The elbow of a palletizing robot turns on one shaft, which also carries a spring balancer on its free left end. From the outer face of the lower arm's left prong, going right, it passes 50 mm bores in that prong (0 to 45 mm) and the right one (255 to 300), with four tapered roller bearings of 50 mm bore between and beyond them; the stack ends at 426 and is drawn together against the left prong by an M50 × 1.5 locknut, 11 wide. Going left, a bearing of 40 mm bore sits from 111 to 139 mm under an M40 × 1.5 locknut, 9 wide, in an eye whose 68 mm opening begins at 105, and pulls with 5 to 22 kN in every cycle. The left prong's mouth may have a chamfer of up to 5.5 mm; 200 a year.

The balancer decides this shaft. Its bearing sits 125 out from the prong, and the pull comes back in every cycle, so the danger is a fatigue crack at the shoulder.

There the shaft drops from 68 to 50. With a fillet of 5, the full moment reaches the 50 mm section 130 from the load: 22,000 × 130 / 12,260 = 233 MPa. A sharp corner would multiply that, so fillet, journal and shoulder are ground in one profile. The prong's 5.5 chamfer clears the fillet.

I take 42CrMo4, turned on a centre. The journal is ground to 49.98 and slides through prongs and bearings.

Between shoulder and balancer the shaft stays 68 thick for 101 mm, then a 50 mm collar backs the bearing. On the 40 mm seat the bending is only about 50 MPa. A 10 mm hole in the thick part takes a bar, which holds the shaft while the locknuts are tightened.

The part in build123d (millimetres):

```python
"""Elbow shaft, along z: z = 0 is the outer face of the left prong, and z runs to the robot's right. LEFT below is only the part's own +y."""

from collections import namedtuple
from build123d import *

BALANCER_Y = 280
Drill = namedtuple("Drill", "at along d depth thread ream", defaults=(0, False))
PITCH = {3: 0.5, 4: 0.7, 5: 0.8, 6: 1, 8: 1.25, 10: 1.5, 12: 1.75, 16: 2, 20: 2.5, 24: 3}
UP = (0, 0, 1)
LEFT = (0, 1, 0)
FRONT = (1, 0, 0)
EYE_CENTRE = 29  # from the end of the 68 mm part to the middle of the balancer
PRONG_OUT = 150
JOURNAL_D = 49.98
ELBOW_FILLET = 5  # ground, at the elbow shaft's shoulder, where the balancer bends it
BALANCER_BEARING = (40, 80, 28)  # sealed spherical roller bearing 22208, 90 kN static
LINK_HUB_OUT = -298
LINK_SEAT = -LINK_HUB_OUT - 22  # from the arm's middle to the end of the bearing stack
PIN_COLLAR = 10


def stepped(*steps, bore=0, lead=1, sink=0):
    """A turned outline from (diameter, from, to) steps, with lead-in chamfers at both ends; sink is that of the bore."""
    points = [p for d, z0, z1 in steps for p in ((d / 2, z0), (d / 2, z1))]
    (r0, z0), (r1, z1) = points[0], points[-1]
    inside = [(bore / 2, z1 - sink), (bore / 2, z0 + sink)] if sink else []
    return [(bore / 2 + sink, z0), (r0 - lead, z0), (r0, z0 + lead), *points[1:-1], (r1, z1 - lead), (r1 - lead, z1), (bore / 2 + sink, z1), *inside]


def threaded_end(d, z, length):
    """Relief and fine thread for a KM locknut."""
    return (d - 2.6, z, z + RELIEF), (d, z + RELIEF, z + length)


def fork_pin(length):
    return (JOURNAL_D, 0, length - 1), *threaded_end(50, length - 1, PIVOT_THREAD)


PIVOT_THREAD = 14
RELIEF = 3
BALANCER_SEAT = BALANCER_BEARING[2] - 1
BALANCER_THREAD = 11
ELBOW_STUB = BALANCER_Y - EYE_CENTRE + PIN_COLLAR - PRONG_OUT
ELBOW_RELIEF = -ELBOW_STUB - BALANCER_SEAT
ELBOW_SHAFT = stepped((40, ELBOW_RELIEF - BALANCER_THREAD, ELBOW_RELIEF - RELIEF), (37.4, ELBOW_RELIEF - RELIEF, ELBOW_RELIEF), (40, ELBOW_RELIEF, -ELBOW_STUB), (50, -ELBOW_STUB, -ELBOW_STUB + PIN_COLLAR),
                      (68, -ELBOW_STUB + PIN_COLLAR, 0), *fork_pin(PRONG_OUT + LINK_SEAT))
TOMMY_HOLE = Drill((0, -34, -ELBOW_STUB / 2), LEFT, 10, 30)


def on(at, z=UP, x=None):
    """The place of a copy whose own z points along z."""
    return Location(Plane(origin=at, z_dir=z, x_dir=x or ((0, 1, 0) if abs(z[0]) > 0.99 else (Vector(FRONT) - Vector(z) * z[0]).normalized())))


def outline(points):
    return Face(Wire.make_polygon([(*p, 0) for p in points]))


def remove(*solids):
    add(list(solids), mode=Mode.SUBTRACT)


def spin(profile, mode=Mode.ADD):
    """Revolves an (r, z) outline about z."""
    revolve(Plane.XZ * outline(profile), Axis.Z, mode=mode)


def bore(holes):
    """Drilled, reamed and tapped holes; threads are plain, at their major diameter."""
    tools = []
    for h in holes:
        r = (round(h.d - PITCH[h.d] + 0.01, 1) if h.thread else h.d) / 2
        shape = [(0, -1), (h.d / 2, -1), *([(h.d / 2, h.thread), (r, h.thread)] if h.thread else []), (r, h.depth - 0.6 * r), (0, h.depth)]
        tools.append(on(h.at, h.along) * Solid.revolve(Plane.XZ * outline(shape), 360, Axis.Z))
    remove(*tools)


with BuildPart() as shaft:
    spin(ELBOW_SHAFT)
    fillet(shaft.edges().filter_by(GeomType.CIRCLE).sort_by_distance((0, 0, 0))[0], ELBOW_FILLET)
    bore([TOMMY_HOLE])

result = shaft.part
```
